We need the upright wall that stands between a drone's two batteries, ties the sensor tray to the deck and carries the battery latch. Measure from its rear face and from the deck.

- The tray's underside is 93 mm above the deck. The batteries leave a slot 13 mm wide. The nose shell starts 158.8 mm ahead of the rear face.
- Screws come up through the deck at 10.5, 73.5 and 140.5 mm, and down through the tray at 10.5 and 116.5 mm. Tabs of deck and tray are screwed to the rear face 11 and 82 mm up. All are 2.9 mm tapping screws.
- The latch turns on an M3 screw, 46.5 mm up the rear face, which pulls with about 200 N. It must stop at both ends of a quarter turn. Its seat has two opposite arc recesses, 136 degrees long, from 3.6 to 6 mm in radius and 3.3 mm deep; when locked, one end of each lies 23 degrees past the vertical.

Outdoor use, -20 to 50 °C; 15,000 a year.

The slot is narrow and the wall tall, so the section works like an I-beam: a 1.8 mm web in the middle and a 2.5 mm border, 12 mm wide overall. That leaves 0.5 mm to each battery.

Glass-filled nylon, injection moulded, gives stiffness and holds the screws. The mould parts on the web. Six drafted pockets on each side keep the wall thin, and 2 mm ribs between them brace the web.

Round bosses, 6.6 mm across, surround the 2.3 mm pilot holes at top and bottom. Slides form these holes and those at the rear. The top, bottom and rear faces have no draft, so deck, tray and latch sit flat.

The latch's pull goes into an 8.8 mm boss with a 4 mm hole for a threaded insert. Two lugs, each 46 degrees long and 2.9 mm high, stand above and below it. In a 136 degree recess they leave exactly 90 degrees of turn.

The model, in CadQuery:

```python
"""Spine. x runs forward and z up, from the drone's origin: the rear face lies at x = -118.5 and the deck at z = 286."""

import cadquery as cq

DRAFT = 1
FLOOR_R = 0.8
PILOT = 2.3
DECK = 286
SPINE_SCREWS, TRAY_SCREWS = [(x, 0) for x in (-108, -45, 22)], [(-108, 0), (-2, 0)]
SPINE_REAR, SPINE_FRONT, SPINE_HALF = -118.5, 39.8, 6
TAIL_SCREW = 11
PACK_Z = 332.5
TOGGLE_NECK = 3.3
TOGGLE_LUG = 46
TRAY_Z = 379

TOGGLE = (SPINE_REAR, 0, PACK_Z)
TAIL_SCREWS = [(0, k * (PACK_Z - DECK - TAIL_SCREW)) for k in (1, -1)]


def basin(x0, x1, z0, z1):
    """A pocket whose floor has a rounded edge."""
    mouth = cq.Sketch().rect(x1 - x0, z1 - z0).vertices().fillet(2)
    return (
        cq.Workplane("XZ", origin=((x0 + x1) / 2, SPINE_HALF, (z0 + z1) / 2))
        .placeSketch(mouth)
        .extrude(SPINE_HALF - 0.9, taper=DRAFT)
        .faces("<Y")
        .edges()
        .fillet(FLOOR_R)
    )


def turned(profile, origin, axis):
    """A profile in the XZ plane revolved about an axis through the origin."""
    return cq.Workplane("XZ", origin=origin).polyline(profile).close().revolve(360, (0, 0, 0), axis)


bays = [(SPINE_REAR + 2.5, -78), (-76, -14), (-12, SPINE_FRONT - 2.5)]
spine = (
    cq.Workplane("XY", origin=(0, 0, DECK))
    .polyline([
        (SPINE_FRONT - 0.2, SPINE_HALF),
        (SPINE_REAR, SPINE_HALF),
        (SPINE_REAR, -SPINE_HALF),
        (SPINE_FRONT - 0.2, -SPINE_HALF),
        (SPINE_FRONT, 0),
    ])
    .close()
    .extrude(TRAY_Z - DECK)
)
for x0, x1 in bays:
    for z0, z1 in ((DECK + 2.5, PACK_Z - 1), (PACK_Z + 1, TRAY_Z - 2.5)):
        pocket = basin(x0, x1, z0, z1)
        spine = spine.cut(pocket).cut(pocket.mirror("XZ"))

for spots, z, way in ((SPINE_SCREWS, DECK, 1), (TRAY_SCREWS, TRAY_Z, -1)):
    for x, _ in spots:
        spine = spine.union(turned([(0, 0), (3.3, 0), (3.3, way * 12), (0, way * 14)], (x, 0, z), (0, 1, 0)))
    spine = spine.union(
        turned([(1, 0), (1, 3.1), (9, 3.1), (10, 0)], (SPINE_REAR, 0, z + way * TAIL_SCREW), (1, 0, 0))
    )
    spine = spine.cut(cq.Workplane("XY", origin=(0, 0, z)).pushPoints(spots).circle(PILOT / 2).extrude(way * 10))

spine = (
    spine.cut(cq.Workplane("YZ", origin=TOGGLE).pushPoints(TAIL_SCREWS).circle(PILOT / 2).extrude(8.3))
    .union(turned([(0, 0), (0, 4.4), (10, 4.4), (12, 0)], TOGGLE, (1, 0, 0)))
    .cut(cq.Workplane("YZ", origin=TOGGLE).circle(4 / 2).extrude(8.5))
)

# stop lugs of the toggle
lug = (
    cq.Workplane("XZ", origin=TOGGLE)
    .polyline([(0, 3.8), (0, 5.9), (0.4 - TOGGLE_NECK, 5.9), (0.4 - TOGGLE_NECK, 3.8)])
    .close()
    .revolve(TOGGLE_LUG, (0, 0, 0), (1, 0, 0))
)
for angle in (0, 180):
    spine = spine.union(lug.rotate((0, 0, PACK_Z), (1, 0, PACK_Z), angle - TOGGLE_LUG / 2))

result = spine
```
